This is the link between a robot's upper arm and its rolling forearm. It carries the drives of both joints.

Datum: the elbow axis, in the arm's mid-plane.
- Elbow reducer: it enters from the upper arm's side, where the housing ends 50 mm from the mid-plane. Rim Ø145, sixteen M6 on Ø135, seated 4 mm from the mid-plane. A Ø120 boss and an 80 mm square motor pass out opposite. Peak 412 N m.
- Roll reducer: on a front face 329.5 mm ahead and 20 mm up. Pilot Ø90, twelve M4 on Ø102. It brings 225 N m of tilt and 620 N.
- A 40 mm square motor, 110 mm long, lies 33 mm below the roll axis and drives it by belt. Fitters need access to it and to cable plugs.
- The elbow motor stands in open air; belt and plugs must stay dry. Two cables, 5 and 6 mm, pass between.
- A stop block 102 mm ahead of the axis takes 82 J.
- On top, 92 mm above the axis, six M6 stay free for the user's equipment: two rows of three at 15 mm pitch, 61 and 213 mm ahead.
- Low mass; 300 a year.

Two bores at right angles, a closed belt room and low mass call for a hollow casting: A356, sand cast round one core and treated to T6. The general wall is 5.5 mm. Beside the service hatch the tilt and shear add up to about 300 N m. With only the top and bottom walls counted, that is around 5 MPa, so a hatch 142 × 72 mm can be afforded on the arm's side.

The elbow reducer needs more metal. Its ledge is 17 mm thick, with blind M6 threads 11.5 mm deep. The Ø120 bore goes on through the ledge into a flared window for the motor. A cast bulkhead shuts that window off from the belt room, and one 18 mm hole in it takes a grommet for the two cables.

Inside, four bosses face the hatch, so the belt motor's bracket, a cable clip and an earth wire are screwed on from there. The stop block's seat has a reamed hole for a 10 mm dowel, which keeps the blow off the two M6 screws.

The model, in FreeCAD:

```python
"""Elbow housing. The origin lies on the elbow axis in the arm's mid-plane; ahead is -x, the upper arm lies at +y, and z is up.
Axis 3 is the elbow's and motor 3 drives it; axis 4 is the forearm's roll."""

import math

import FreeCAD as App
import Part
from FreeCAD import Vector

ELBOW_OFFSET = 20
ROLL_SEAM = 330  # from axis 3
SEAM_GAP = 1
PITCH = {4: 0.7, 5: 0.8, 6: 1}
TAP_DRILL = {4: 3.3, 5: 4.2, 6: 5}
DRILL_POINT = 140
LEAD_IN = 0.5
EDGE_BREAK = 0.4  # on cut edges that lie open to the hand
DRAFT = 1.5
BLEND = 3  # at the foot of cast pads
MARK_WIDE, MARK_LONG = 4, 8  # an axis stands at zero when a 4 mm key enters the notches of both its links


def facing(way, origin=(0, 0, 0)):
    """A face that looks along an axis; its own x is the product's x, or y on faces that look along x."""
    z = Vector(*{"X": (1, 0, 0), "Y": (0, 1, 0), "Z": (0, 0, 1)}[way[1]]) * (1 if way[0] == "+" else -1)
    x = Vector(0, 1, 0) if way[1] == "X" else Vector(1, 0, 0)
    return App.Placement(Vector(*origin), App.Rotation(x, z.cross(x), z, "ZXY"))


def shift(x, y=0, z=0):
    return App.Placement(Vector(x, y, z), App.Rotation())


def polar(face, r, angle):
    """The face moved out to a radius at an angle; its x looks outward."""
    return face * App.Placement(Vector(0, 0, 0), App.Rotation(Vector(0, 0, 1), angle)) * shift(r)


def circle_of(diameter, count, start=0):
    angles = [math.radians(start + 360 * k / count) for k in range(count)]
    return [(diameter / 2 * math.cos(a), diameter / 2 * math.sin(a)) for a in angles]


def both_sides(spots):
    """The spots and their mirror images in the face's x axis."""
    return [*spots, *((u, -v) for u, v in spots if v)]


# Sizes along the axis count from the motor's face toward the output.
SMALL = dict(
    rim_d=145,
    bolt_circle=135,
    ledge_at=36,  # the motor flange lies on the casting here
    boss_d=120,
)
CASE_BOLTS = 16
MOTOR_3_FACE = -32
CASE_SPOTS = circle_of(SMALL["bolt_circle"], CASE_BOLTS, 180 / CASE_BOLTS)
STOP_LUG = (30, 62, 112, 494, 524)
ELBOW_MARK_R = 81  # the zero marks of axes 3 and 4 lie underneath
ELBOW_FRONT, ELBOW_SEAM, ELBOW_HUB_R, ROLL_R = -ROLL_SEAM + SEAM_GAP / 2, 50, 84, 58.5
ELBOW_ROWS = [
    (ELBOW_FRONT, ELBOW_OFFSET + ROLL_R, ELBOW_OFFSET - ROLL_R, ROLL_R, ROLL_R, 2, 2),
    (-277, 80, -42, 56, 56, 2.4, 2.4),
    (-217, 82, -45, 55, 54, 2.9, 2.7),
    (-147, 85, -53, 53, 53, 3.3, 2.9),
    (-77, 86, -68, 50, 53, 3.5, 3),
    (0, 85, -85, 43, 57, 3.2, 3),
]
ELBOW_NOSE, ELBOW_WALL = (86, 0.5, 0.3), 5.5
ELBOW_WINDOW = {  # x, z
    "throat": [(0, 64), (-42, 59), (-75, 41), (-87, 10), (-75, -22), (-42, -51), (0, -63), (45, -44), (63, 0), (45, 45)],
    "edge": [(0, 73), (-52, 68), (-95, 48), (-111, 12), (-95, -27), (-51, -60), (0, -73), (51, -51), (73, 0), (51, 52)],
    "planes": [(-23, 0.15, 0), (-34, 0.19, 0)],
}
ELBOW_LEDGE_BACK, ELBOW_LIP = -13, -29
BULKHEAD = dict(at=(-33, 6), r=63, back=-6)  # shuts the window of motor 3 off from the belt's room: x and z, radius, y
LEAD_WAY, LEAD_WAY_D, LEAD_WAY_LONG = (-94, -23, 8), 18, 8  # through it, for that motor's two cables
TOP_PADS, TOP_PAD, TOP_PAD_FACE, TOP_PAD_PITCH = (-213, -61), (46, 16), 92, 15
HATCH = [(-114, 49), (-283, 43)]  # x and half height of the side cover, about its middle line
HATCH_Z = 18
HATCH_FACE = 57
HATCH_CORNER = 8
HATCH_OPENING = (-270, -128, 72, 14)  # x from, x to, height, corner radius
HATCH_SPOTS = both_sides([(-122, 42), (-200, 40), (-276, 36)])
BUFFER = dict(r=(93, 111), angle=175, half=24.2, screws=8)  # the stop of axis 3; angles from +x up: its middle, and from there to the arm's lug at the blow and to each screw
BUFFER_R = sum(BUFFER["r"]) / 2
BUFFER_BACK = 38
BUFFER_DOWEL = (10, 20)
DOWEL_SUNK = 11
DOWEL_GRIP = 0.02
BUFFER_SPOTS = both_sides([(u - BUFFER_R, v) for u, v in circle_of(2 * BUFFER_R, 1, BUFFER["screws"])])
ROLL = dict(pilot_d=90, bolt_circle=102, bolts=12)
ELBOW_ROOM_FROM = -305
BRACKET_PAD = -30
BRACKET_SPOTS = [(-242, 22), (-202, 22)]
ELBOW_EARTH, ELBOW_CLIP = (-148, 16), (-180, 17)  # x, z of bosses as high as the bracket's
LEDGE_3 = facing("+Y", (0, MOTOR_3_FACE + SMALL["ledge_at"], 0))
LEDGE_4 = facing("-X", (ELBOW_FRONT, 0, ELBOW_OFFSET))
HATCH_SEAT = facing("+Y", (0, HATCH_FACE, HATCH_Z))
BUFFER_SEAT = polar(facing("+Y", (0, HATCH_FACE, 0)), BUFFER_R, -BUFFER["angle"])
ELBOW_SEATS = {  # face, and (diameter, depth, lead-in chamfer) from the widest step down
    "axis 3": (facing("+Y", (0, ELBOW_SEAM, 0)), [(SMALL["rim_d"] + 2, ELBOW_SEAM - LEDGE_3.Base.y, LEAD_IN), (SMALL["boss_d"], ELBOW_SEAM - ELBOW_LEDGE_BACK + 1, LEAD_IN)]),
    "axis 4": (LEDGE_4, [(ROLL["pilot_d"], ELBOW_ROOM_FROM - ELBOW_FRONT + 1, LEAD_IN)]),
}
ELBOW_HOLES = {
    "reducer 3": dict(face=LEDGE_3, spots=CASE_SPOTS, d=6, deep=11.5, chip_room=2),
    "reducer 4": dict(face=LEDGE_4, spots=circle_of(ROLL["bolt_circle"], ROLL["bolts"], 15), d=4, deep=10),
    "cover": dict(face=HATCH_SEAT, spots=HATCH_SPOTS, d=4, deep=8),
    "bracket": dict(face=facing("+Y", (0, BRACKET_PAD, 0)), spots=[(x, -z) for x, z in BRACKET_SPOTS], d=5, deep=11),
    "earth": dict(face=facing("+Y", (ELBOW_EARTH[0], BRACKET_PAD, ELBOW_EARTH[1])), spots=[(0, 0)], d=6, deep=11),
    "clip": dict(face=facing("+Y", (ELBOW_CLIP[0], BRACKET_PAD, ELBOW_CLIP[1])), spots=[(0, 0)], d=6, deep=11),
    "buffer": dict(face=BUFFER_SEAT, spots=BUFFER_SPOTS, d=6, deep=10),
    "dowel": dict(face=BUFFER_SEAT, spots=[(0, 0)], d=BUFFER_DOWEL[0] - DOWEL_GRIP, deep=DOWEL_SUNK, kind="reamed"),
    "pads": dict(face=facing("+Z", (0, 0, TOP_PAD_FACE)), spots=[(x, k * TOP_PAD_PITCH) for x in TOP_PADS for k in (-1, 0, 1)], d=6, deep=9, sink=6 + 2 * EDGE_BREAK),
}
# The origin of a mark's face is the notch's round end; its x looks out of the edge, its z at the cutter.
ELBOW_MARKS = {"axis 3": polar(ELBOW_SEATS["axis 3"][0], ELBOW_MARK_R, 90), "axis 4": polar(ELBOW_SEATS["axis 4"][0], ROLL_R - 3, 90)}


def placed(face, shape):
    return shape.transformed(face.toMatrix())


def turned(profile):
    """The solid that a profile of (radius, z) sweeps about z."""
    points = [Vector(r, 0, z) for r, z in profile]
    return Part.Face(Part.makePolygon([*points, points[0]])).revolve(Vector(0, 0, 0), Vector(0, 0, 1), 360)


def rod(a, b, d):
    a, b = Vector(*a), Vector(*b)
    return Part.makeCylinder(d / 2, (b - a).Length, a, b - a)


def block(x0, x1, y0, y1, z0, z1):
    return Part.makeBox(x1 - x0, y1 - y0, z1 - z0, Vector(x0, y0, z0))


def hole_shape(d, deep, kind, sink, chip_room):
    """A blind hole goes on past its tap or reamer."""
    r, top = d / 2, 0.01
    if kind == "tapped":
        core, drilled = TAP_DRILL[d] / 2, deep + chip_room * PITCH[d]
    else:
        core, drilled = round(d - 0.2, 1) / 2, deep + 1.5
    mouth = [(sink / 2 + top, top), (r, r - sink / 2)] if sink else [(r, top)]
    end = [(r, -deep), (core, -deep), (core, -drilled), (0, -drilled - core / math.tan(math.radians(DRILL_POINT / 2)))]
    return turned([(0, top), *mouth, *end])


def drill(face, spots, d, deep, kind="tapped", sink=0, chip_room=3):
    """Like holes in one face, which looks at the drill.
    sink is the diameter of a countersink; chip_room the pitches that a tapped hole is drilled past the tap's tip."""
    shape = hole_shape(d, deep, kind, sink, chip_room)
    return [placed(face * shift(u, v), shape) for u, v in spots]


def bore(face, steps, above=1):
    """A stepped bore."""
    profile, floor = [(0, above), (steps[0][0] / 2 + steps[0][2], above)], 0
    for d, deep, lead in steps:
        profile += [(d / 2 + lead, -floor), (d / 2, -floor - lead), (d / 2, -deep)]
        floor = deep
    return placed(face, turned([*profile, (0, -floor)]))


def notch(face, deep=6):
    """A zero mark."""
    long = MARK_LONG + MARK_WIDE / 2
    outline = Part.Face(obround(long, MARK_WIDE))
    return placed(polar(face * shift(long / 2, 0, 1), 0, 90), outline.extrude(Vector(0, 0, -(deep + 1))))


def spline(points, ways):
    """A cubic spline through points at even parameters, with the given derivatives at its two ends."""
    last = len(points) - 1
    factors, slopes = [0], [ways[0]]
    for i in range(1, last):
        factors.append(1 / (4 - factors[-1]))
        slopes.append(((points[i + 1] - points[i - 1]) * 3 - slopes[-1]) * factors[-1])
    slopes.append(ways[1])
    for i in range(last - 1, 0, -1):
        slopes[i] = slopes[i] - slopes[i + 1] * factors[i]
    after = [p + m / 3 for p, m in zip(points, slopes)]
    before = [p - m / 3 for p, m in zip(points, slopes)]
    poles = [points[0], after[0], *(after[i] * 2 - before[i + 1] for i in range(1, last)), before[last], points[last]]
    curve = Part.BSplineCurve()
    curve.buildFromPolesMultsKnots(poles, [4] + [1] * (last - 1) + [4], [float(k) for k in range(last + 1)], False, 3)
    return curve.toShape()


def section(ax, az, bx, bz, left, right, belly, *fullness):
    """A closed outline across the line from a to b, which lies in the parting plane y = 0. Fullness 2 is an ellipse, 5 nearly square; full outlines lean in from the parting."""
    a, b, edges = Vector(ax, 0, az), Vector(bx, 0, bz), []
    middle, along = b + (a - b) * belly, (a - b).normalize()
    for wide, powers in ((-left, fullness[:2]), (right, fullness[2:])):
        lean, fine = [math.tan(math.radians(DRAFT)) * min(n - 2, 1) * abs(wide) for n in powers], []
        for k in range(161):
            c, s, half = math.cos(k * math.pi / 160), math.sin(k * math.pi / 160), int(k > 80)
            q = (abs(c) ** powers[half] + abs(s) ** powers[half]) ** (-1 / powers[half])
            fine.append(middle + along * (c * q * (((a, b)[half] - middle).Length - lean[half] * s * q)) + Vector(0, wide * s * q, 0))
        run = [0]
        for p, q in zip(fine, fine[1:]):
            run.append(run[-1] + (q - p).Length)
        points = [a]
        for k in range(1, 16):
            s = run[-1] * k / 16
            i = max(j for j in range(160) if run[j] <= s)
            points.append(fine[i] + (fine[i + 1] - fine[i]) * ((s - run[i]) / (run[i + 1] - run[i])))
        points.append(b)
        ways = [(Vector(0, way * wide, 0) - along * slope).normalize() * (run[-1] / 16) for way, slope in zip((1, -1), lean)]
        edges.append(spline(points, ways))
    return Part.Wire(edges)


def nose(row, depth, *squareness):
    """Rows that round off the end beyond a row; a small squareness keeps the width, as on a barrel."""
    ax, az, bx, bz, left, right, belly = row[:7]
    span, cx, cz, rows = math.hypot(ax - bx, az - bz), bx + (ax - bx) * belly, bz + (az - bz) * belly, []
    for angle in (15, 30, 45, 58, 70, 79, 85, 88):
        f, out = math.cos(math.radians(angle)), depth * math.sin(math.radians(angle)) / span
        x, z = cx + (az - bz) * out, cz - (ax - bx) * out
        rows.append((x + (ax - cx) * f, z + (az - cz) * f, x + (bx - cx) * f, z + (bz - cz) * f, left * f ** squareness[0], right * f ** squareness[1], *row[6:]))
    return rows


def inset(rows, wall):
    """The rows of the room inside a wall."""
    parts = [wall / math.hypot(r[0] - r[2], r[1] - r[3]) for r in rows]
    return [(ax + (bx - ax) * f, az + (bz - az) * f, bx + (ax - bx) * f, bz + (az - bz) * f, left - wall, right - wall, *rest) for (ax, az, bx, bz, left, right, *rest), f in zip(rows, parts)]


def sculpted(rows, count):
    """A smooth solid through the rows, lofted at even steps on curves that never overshoot them."""
    steps = [(math.dist(a[:2], b[:2]) + math.dist(a[2:4], b[2:4]) + max(abs(a[4] - b[4]), abs(a[5] - b[5]))) / 2 for a, b in zip(rows, rows[1:])]
    rates = [[(v - u) / h for u, v in zip(a, b)] for a, b, h in zip(rows, rows[1:], steps)]
    slopes = [rates[0], *([2 * p * q / (p + q) if p * q > 0 else 0 for p, q in zip(a, b)] for a, b in zip(rates, rates[1:])), rates[-1]]
    outlines = []
    for i in range(count):
        s, k = i * sum(steps) / (count - 1), 0
        while k < len(steps) - 1 and s > steps[k]:
            s, k = s - steps[k], k + 1
        t, h = s / steps[k], steps[k]
        row = [(1 + 2 * t) * (1 - t) ** 2 * a + t * (1 - t) ** 2 * h * p + t * t * (3 - 2 * t) * b + t * t * (t - 1) * h * q for a, b, p, q in zip(rows[k], rows[k + 1], slopes[k], slopes[k + 1])]
        outlines.append(section(*row))
    return Part.makeLoft(outlines, True, False, False, 8)


def smooth_ring(points):
    """A closed curve through an even number of points, in two halves."""
    count = len(points)
    ways = [(points[(k + 1) % count] - points[k - 1]) * (2 / 3) - (points[(k + 2) % count] - points[k - 2]) / 12 for k in (0, count // 2)]
    return Part.Wire([spline(points[:count // 2 + 1], ways), spline([*points[count // 2:], points[0]], ways[::-1])])


def funnel(inside, throat, edge, out, reach=2.0):
    """A window: straight from the inside to its throat, then a chamfer that runs on past its outer edge, and out."""
    flare = [a + (b - a) * reach for a, b in zip(throat, edge)]
    far = max(p.dot(out) for p in flare) + 10
    return Part.makeLoft([smooth_ring(ring) for ring in (inside, throat, flare, [p + out * (far - p.dot(out)) for p in flare])], True, True)


def side_rings(window):
    """Throat and outer edge of a window in a side wall."""
    return [[Vector(x, y + along * x + up * z, z) for x, z in window[ring]] for ring, (y, along, up) in zip(("throat", "edge"), window["planes"])]


def pad(face, outline, deep, draft=3):
    """A boss whose top is the outline on that face, and which widens into the casting."""
    foot = outline.makeOffset2D(deep * math.tan(math.radians(draft)), 2).Wires[0]
    return placed(face, Part.makeLoft([outline, foot.translated(Vector(0, 0, -deep))], True, True))


def line(a, b):
    return Part.LineSegment(a, b).toShape()


def arc(a, b, c):
    return Part.Arc(a, b, c).toShape()


def rounded(corners, radius):
    """The outline of a polygon with round corners."""
    corners, bends, edges = [Vector(x, y, 0) for x, y in corners], [], []
    for before, corner, after in zip([corners[-1], *corners[:-1]], corners, [*corners[1:], corners[0]]):
        u, v = (before - corner).normalize(), (after - corner).normalize()
        half = u.getAngle(v) / 2
        reach = radius / math.tan(half)
        bends.append((corner + u * reach, corner + (u + v).normalize() * (radius / math.sin(half) - radius), corner + v * reach))
    for bend, following in zip(bends, [*bends[1:], bends[0]]):
        edges += [arc(*bend), line(bend[2], following[0])]
    return Part.Wire(edges)


def obround(long, wide):
    """A slot's outline, long along its face's y."""
    r, h = wide / 2, (long - wide) / 2
    return Part.Wire([
        line(Vector(r, -h, 0), Vector(r, h, 0)),
        arc(Vector(r, h, 0), Vector(0, h + r, 0), Vector(-r, h, 0)),
        line(Vector(-r, h, 0), Vector(-r, -h, 0)),
        arc(Vector(-r, -h, 0), Vector(0, -h - r, 0), Vector(r, -h, 0)),
    ])


def elbow_rows():
    return [(x, top, x, low, left, right, 0.5, above, below, above, below) for x, top, low, left, right, above, below in ELBOW_ROWS]


def hatch_outline():
    (x0, h0), (x1, h1) = HATCH
    return rounded([(x0, -h0), (x0, h0), (x1, h1), (x1, -h1)], HATCH_CORNER)


def buffer_outline():
    """Part of a ring about axis 3; each end lies flat on the flank of the arm's lug."""
    (inner, outer), half = BUFFER["r"], math.radians(BUFFER["half"])
    flank, corner = STOP_LUG[0] / 2, 1
    along, out = Vector(math.cos(half), math.sin(half), 0), Vector(-math.sin(half), math.cos(half), 0)
    bends = []
    for r, middle_r in ((inner, inner + corner), (outer, outer - corner)):
        middle = along * math.sqrt(middle_r ** 2 - (flank + corner) ** 2) - out * (flank + corner)
        on_ring, on_flank = middle * (r / middle_r), middle + out * corner
        bends.append([on_ring, middle + (on_ring + on_flank - middle * 2).normalize() * corner, on_flank])
    upper = [p - Vector(BUFFER_R, 0, 0) for p in (*bends[0], *reversed(bends[1]))]
    lower = [Vector(p.x, -p.y, 0) for p in reversed(upper)]
    edges = []
    for side, r, other in ((upper, outer, lower), (lower, inner, upper)):
        edges += [arc(*side[:3]), line(side[2], side[3]), arc(*side[3:]), arc(side[5], Vector(r - BUFFER_R, 0, 0), other[0])]
    return Part.Wire(edges)


def elbow_shell():
    rows = elbow_rows()
    return sculpted(rows + nose(rows[-1], *ELBOW_NOSE), 36)


def blended_shell():
    """The shell with its top pads on it, and a blend round the foot of each."""
    deep = 15
    whole = elbow_shell().fuse([pad(facing("+Z", (x, 0, TOP_PAD_FACE)), obround(*TOP_PAD), deep, DRAFT) for x in TOP_PADS]).Solids[0]
    feet = [
        e for e in whole.Edges
        if any(all(abs(v.X - x) < TOP_PAD[1] / 2 + 1 and TOP_PAD_FACE - deep < v.Z < TOP_PAD_FACE - 1 for v in e.Vertexes) for x in TOP_PADS)
    ]
    return whole.makeFillet(BLEND, feet)


def elbow_skin():
    hub = placed(facing("+Y"), turned([(0, 0), (ELBOW_HUB_R + 0.7, 0), (ELBOW_HUB_R - 0.4, ELBOW_SEAM + 9), (0, ELBOW_SEAM + 9)]))
    hub = hub.rotated(Vector(0, 0, 0), Vector(0, 1, 0), 180)  # its seam line lies inside the arm
    skin = blended_shell().fuse(hub)
    skin = skin.cut(placed(facing("+Y"), turned([(0, ELBOW_SEAM), (ELBOW_HUB_R + 4, ELBOW_SEAM), (ELBOW_HUB_R + 40, ELBOW_SEAM + 12), (0, ELBOW_SEAM + 12)])))
    skin = skin.fuse(pad(HATCH_SEAT, hatch_outline(), 40, DRAFT))
    return skin.fuse(pad(BUFFER_SEAT, buffer_outline(), 16, DRAFT))


def elbow_window():
    throat, edge = side_rings(ELBOW_WINDOW)
    return funnel([Vector(p.x, ELBOW_LEDGE_BACK, p.z) for p in throat], throat, edge, Vector(0, -1, 0))


def hatch_opening(out):
    x0, x1, high, corner = HATCH_OPENING
    outline = rounded([(x0, -high / 2), (x1, -high / 2), (x1, high / 2), (x0, high / 2)], corner)
    return placed(facing("+Y", (0, 15, HATCH_Z)), Part.Face(outline).extrude(Vector(0, 0, HATCH_FACE - 15 + out)))


def inner_bosses():
    return [placed(facing("+Y", (x, BRACKET_PAD, z)), turned([(0, 0), (7, 0), (9, -28), (0, -28)])) for x, z in (*BRACKET_SPOTS, ELBOW_EARTH, ELBOW_CLIP)]


def elbow_room():
    room = sculpted(inset(elbow_rows(), ELBOW_WALL), 16)
    room = room.common(block(ELBOW_ROOM_FROM, -50, -70, HATCH_FACE - 14, -90, 90))
    room = room.cut(rod((0, ELBOW_LEDGE_BACK, 0), (0, 70, 0), 2 * ELBOW_HUB_R - 4))
    room = room.cut(block(-60, 0, -70, 0, -90, 90))
    room = room.cut(block(ELBOW_WINDOW["edge"][3][0] - 4, 0, -70, ELBOW_LIP, -90, 90))
    x, z = BULKHEAD["at"]
    room = room.cut(rod((x, -70, z), (x, BULKHEAD["back"], z), 2 * BULKHEAD["r"]))
    x, y, z = LEAD_WAY
    room = room.fuse([rod((x - 24, y, z), (x, y, z), LEAD_WAY_D + 7), rod((x, y, z), (x + LEAD_WAY_LONG + 8, y, z), LEAD_WAY_D)])
    room = room.cut([*inner_bosses(), *(pad(facing("-Z", (x, 0, TOP_PAD_FACE - 17)), obround(*TOP_PAD), 10) for x in TOP_PADS)])
    buffer_back = BUFFER_SEAT * App.Placement(Vector(0, 0, BUFFER_BACK - HATCH_FACE), App.Rotation(Vector(1, 0, 0), 180))
    return room.cut(pad(buffer_back, obround(*TOP_PAD), 10))


housing = elbow_skin()
for cut in (elbow_window(), elbow_room(), hatch_opening(1)):
    housing = housing.cut(cut)
for face, steps in ELBOW_SEATS.values():
    housing = housing.cut(bore(face, steps))
housing = housing.cut([hole for holes in ELBOW_HOLES.values() for hole in drill(**holes)])
housing = housing.cut([notch(face) for face in ELBOW_MARKS.values()])

result = housing.removeSplitter()
Part.show(result)
```
